Design the left end panel of a kitchen dresser's lower case. Datum: outer face, rear of the case, floor.

- Front frame: rear face 423 mm forward; 8 mm dowels 9 mm in, at heights 170, 480 and 760.
- Back: 4 mm panel, its edge 6.5 mm in.
- Cross members, ending 10 mm in: an 18 mm floor board, full depth, from height 108; 22 x 44 mm bearers from 667; 22 x 80 mm stretchers from 823 to the case's top at 845. One bearer and one stretcher lie against the frame, one of each against the back.
- Shelf pins: 5 mm, 8 mm long, 45 and 360 forward, six heights from 310.5, 32 apart.
- Plinth board outside: 3.5 mm screws at height 41.5, 80 and 350 forward.
- Glide below: 44 x 16 x 3 mm, centred 44 forward, screws 28 apart, carrying about 140 kg.

Heated kitchen, damp at times. 200 a year.

Solid wood this deep would move about 4 mm over the year and strain the frame glued to it, so the panel is 18 mm plywood. It is sawn, then routed from its inner face.

The cross members sit in housings 8 mm deep, which leave 10 mm of panel behind them. Floor and bearers have 0.2 mm of room for glue in height. The cutter leaves 6 mm corners, so the bearer and stretcher housings run 6 mm past the members, whose square ends then seat fully. The floor's housing runs right through.

A rebate 12 mm wide and 4 mm deep takes the back, with 0.5 mm to spare at its edge. Pin holes are 10 mm deep and do not break through. The plinth's screws are countersunk on the inside, out of sight. Three dowel holes in the front edge are 16 mm deep. On the glide, 140 kg gives 1370 N / (44 × 16 mm²) = 1.9 MPa.

The model, in FreeCAD:

```python
"""Base side left."""

import FreeCAD as App
import Part
from FreeCAD import Vector

BOARD, FRAME_T = 18, 22  # plywood; solid frames
THIN, BACK_REBATE = 4, 12  # plywood for the backs and the drawer bottoms; rebate for the backs
HOUSING, FIT, CORNER = 8, 0.2, 6  # depth of housings, room for glue, radius of a stopped cut
DOWEL_D = 8
DOWEL_HOLE = 16
PILOT = {2.5: 1.8, 3: 2.1, 3.5: 2.5, 4: 2.8, 6: 4.2}  # drill for each wood thread
LAP = 8
GLIDE_H = 3
GLIDE_IN = 44
GLIDE_SCREWS = 28
TOP_Z = 870
TOP_T = 25
BASE_D = 445
BASE_FOOT, BASE_HEAD = GLIDE_H, TOP_Z - TOP_T
BASE_DOOR_Z = 118
BASE_DOWEL_Z = (170, 480, 760)
DRAWER_Z, DRAWER_H = 706, 100  # drawer openings
FLOOR_Z = BASE_DOOR_Z + LAP - BOARD
SHELF_Z = 376
PIN_Y, PIN_SINK, PIN_PITCH = (-360, -45), 3, 32  # standard 5 mm shelf supports, sunk into the shelves
PIN_LEVELS = [SHELF_Z + k * PIN_PITCH for k in range(-2, 4)]  # the base's shelves can be moved
BEARER_W = 44
STRETCHER_W = 80
STRETCHER_Z = BASE_HEAD - FRAME_T
LEDGE_T = STRETCHER_Z - DRAWER_Z - DRAWER_H
BEARER_Z = DRAWER_Z - LEDGE_T - FRAME_T
PIN_D = 5  # pin diameter, and the hole's
PIN_IN = 8  # length of the pin in the hole
PIN_UP = 4.5  # from the hole's axis up to the top of the ledge
PLINTH_H = 80
RETURN_SCREW_Y = (-350, -80)
RETURN_SCREW_Z = (GLIDE_H + PLINTH_H) / 2
FAR = 2500  # a cut that runs out of the piece


def over(start):
    return start, FAR


def under(end):
    return -FAR, end


def about(middle, size):
    return middle - size / 2, middle + size / 2


def block(x, y, z):
    return Part.makeBox(x[1] - x[0], y[1] - y[0], z[1] - z[0], Vector(x[0], y[0], z[0]))


front, back = FRAME_T - BASE_D, -THIN
deep = over(BOARD - HOUSING)

side = block((0, BOARD), (front, 0), (BASE_FOOT, BASE_HEAD))

# back rebate and floor housing
side = side.cut(block(over(BOARD - BACK_REBATE), over(back), (-FAR, FAR)))
side = side.cut(block(deep, (-FAR, FAR), (FLOOR_Z, FLOOR_Z + BOARD + FIT)))

# stopped housings for the bearers and the stretchers
for width, z in (
    (BEARER_W, (BEARER_Z, BEARER_Z + FRAME_T + FIT)),
    (STRETCHER_W, over(STRETCHER_Z)),
):
    for y in (under(front + width + CORNER), over(back - width - CORNER)):
        housing = block(deep, y, z)
        edges = [e for e in housing.Edges if abs(e.tangentAt(e.FirstParameter).x) > 0.9]
        side = side.cut(housing.makeFillet(CORNER, edges))

# dowels in the front edge
for z in BASE_DOWEL_Z:
    side = side.cut(
        Part.makeCylinder(DOWEL_D / 2, DOWEL_HOLE, Vector(BOARD / 2, front, z), Vector(0, 1, 0))
    )

# glide screws in the foot
for y in about(-GLIDE_IN, GLIDE_SCREWS):
    side = side.cut(Part.makeCylinder(PILOT[3] / 2, 15, Vector(BOARD / 2, y, BASE_FOOT)))

# shelf pins and plinth return screws, from the inner face
inward = Vector(-1, 0, 0)
for y in PIN_Y:
    for z in PIN_LEVELS:
        start = Vector(BOARD, y, z + PIN_SINK - PIN_UP)
        side = side.cut(Part.makeCylinder(PIN_D / 2, PIN_IN + 2, start, inward))
for y in RETURN_SCREW_Y:
    start = Vector(BOARD, y, RETURN_SCREW_Z)
    side = side.cut(Part.makeCylinder((3.5 + 0.5) / 2, FAR, start, inward))
    side = side.cut(Part.makeCone(3.5, 0, 3.5, start, inward))

result = side
Part.show(result)
```
